The last gear of a barrier gate's drive turns the output shaft at 15.8 rpm, with 51 N m rated and 80 N m at peak, in both directions and in grease.

It is pressed onto a 32 mm shaft seat, ground 0.035 mm oversize, against a shoulder, the datum. An 8 x 7 x 16 mm key is sunk 4 mm into the shaft, its middle 9.55 mm from the shoulder. The driving pinion has 15 teeth of normal module 1.25, a right-hand helix of 10 degrees and a profile shift of +0.5. Its axis is 47.60 mm away, and it reaches from 0.7 mm below the shoulder to 17.8 mm above. The reduction is 4:1.

Another wheel turns 0.7 mm below the shoulder, a bearing begins 23.6 mm above it, and the housing's nearest screw column stands 40 mm from the axis. Make 10,000 a year.

Four times 15 teeth gives 60, cut left-handed to suit the pinion. With a shift of -0.5 the wheel is 77.4 mm across and clears the column by more than 1 mm.

At peak the teeth carry 80 / 0.0381 = 2.1 kN. I make them 17.5 mm wide, nearly the pinion's full reach, and estimate 915 MPa on the flanks at rated torque. That calls for 16MnCr5, turned from bar, hobbed and case-hardened, with the bore ground afterwards.

The lower face is flat, because the neighbouring wheel runs 0.7 mm below. The 46 mm hub stands out on the other side only, to 19.1 mm, which leaves room for a retaining ring before the bearing.

The broached keyway clears the key's top by 0.2 mm. If the key took all the torque, its side would bear 5,000 / (3 x 8) = 208 MPa; the press fit shares it. The web is solid, which costs mass.

CAD program (CadQuery, mm):

```python
"""Output wheel. The shaft's shoulder lies at Z = 5.9, and the hub stands out toward +Z."""

import math
import cadquery as cq

LEAD_IN = 0.4
MODULES, PINION_TEETH, WHEEL_TEETH = (0.9, 0.8, 1.25), (7, 13, 15), (39, 70, 60)
HELIX, SHIFTS, PRESSURE_ANGLE, BACKLASH = (30, -15, 10), (0.4, 0.4, 0.5), 20, 0.05  # of the pinions
TIP_CUT = 0.1
PINION_Z = ((11.5, 25), (-5, 12), (5.2, 23.7))
WHEEL_Z = ((12, 20), (-4.3, 5.2), (5.9, 23.4))
HUB_Z, HUB_D = ((12, 22), (-5.3, 5.2), (5.9, 25)), (18, 28, 46)
WHEEL_BORE = (9, 17, 32)
KEYS = ((3, 3, 8, 1.8), (5, 5, 10, 3), (8, 7, 16, 4))  # DIN 6885 A: width, height, length, depth in the shaft
KEY_ROOM = 0.2


def polar(radius, angle):
    return radius * math.cos(math.radians(angle)), radius * math.sin(math.radians(angle))


def turned(outline):
    """A solid of revolution about Z, from its corners (radius, height)."""
    return cq.Workplane("XZ").polyline(outline).close().revolve(360, (0, 0), (0, 1))


def pitch_radius(stage, teeth):
    return MODULES[stage] / math.cos(math.radians(HELIX[stage])) * teeth / 2


def shift(stage, wheel):
    return -SHIFTS[stage] if wheel else SHIFTS[stage]


def tip_d(stage, wheel):
    teeth, addendum = (WHEEL_TEETH[stage], 1) if wheel else (PINION_TEETH[stage], 1 - TIP_CUT)
    return 2 * (pitch_radius(stage, teeth) + MODULES[stage] * (addendum + shift(stage, wheel)))


def twist(stage, wheel):
    """Degrees that the teeth turn for each millimetre of height; a right hand is positive."""
    teeth = (WHEEL_TEETH if wheel else PINION_TEETH)[stage]
    return (-1 if wheel else 1) * math.degrees(math.tan(math.radians(HELIX[stage])) / pitch_radius(stage, teeth))


def toothed(stage, wheel):
    """The toothed length of a pinion or wheel, with involute flanks and round roots. At Z = 0 a tooth gap would lie on +X."""
    teeth, (z0, z1) = (WHEEL_TEETH[stage], WHEEL_Z[stage]) if wheel else (PINION_TEETH[stage], PINION_Z[stage])
    module, pitch, tip = MODULES[stage], pitch_radius(stage, teeth), tip_d(stage, wheel) / 2
    slope = math.tan(math.radians(PRESSURE_ANGLE))
    across = math.atan(slope / math.cos(math.radians(HELIX[stage])))
    base, root = pitch * math.cos(across), pitch - (1.25 - shift(stage, wheel)) * module
    foot = root + 0.2 * module

    def half_gap(r):
        roll = math.acos(min(base / r, 1))
        at_pitch = (math.pi / 2 - 2 * shift(stage, wheel) * slope) / teeth + BACKLASH / (2 * pitch)
        return math.degrees(at_pitch + math.tan(roll) - roll - math.tan(across) + across)

    radii, step = [foot + (tip - foot) * k / 5 for k in range(6)], 360 / teeth
    start = z0 * twist(stage, wheel)
    outline = cq.Workplane("XY", origin=(0, 0, z0)).moveTo(*polar(tip, start - half_gap(tip)))
    for k in range(teeth):
        middle = start + k * step
        outline = (
            outline
            .spline([polar(r, middle - half_gap(r)) for r in reversed(radii[:-1])], includeCurrent=True)
            .threePointArc(polar(root, middle), polar(foot, middle + half_gap(foot)))
            .spline([polar(r, middle + half_gap(r)) for r in radii[1:]], includeCurrent=True)
            .threePointArc(polar(tip, middle + step / 2), polar(tip, middle + step - half_gap(tip)))
        )
    return outline.close().twistExtrude(z1 - z0, (z1 - z0) * twist(stage, wheel))


def keyway_top(stage):
    return WHEEL_BORE[stage] / 2 - KEYS[stage][3] + KEYS[stage][1] + KEY_ROOM


stage = 2

z0, z1 = HUB_Z[stage]
r = WHEEL_BORE[stage] / 2
hub = cq.Workplane("XY", origin=(0, 0, z0)).circle(HUB_D[stage] / 2).extrude(z1 - z0)
bore = turned([(0, z0), (r + LEAD_IN, z0), (r, z0 + LEAD_IN), (r, z1 - LEAD_IN), (r + LEAD_IN, z1), (0, z1)])
keyway = cq.Workplane("XY", origin=(0, 0, z0)).box(
    keyway_top(stage), KEYS[stage][0], z1 - z0, centered=(False, True, False)
)

result = toothed(stage, True).union(hub).cut(bore).cut(keyway)
```
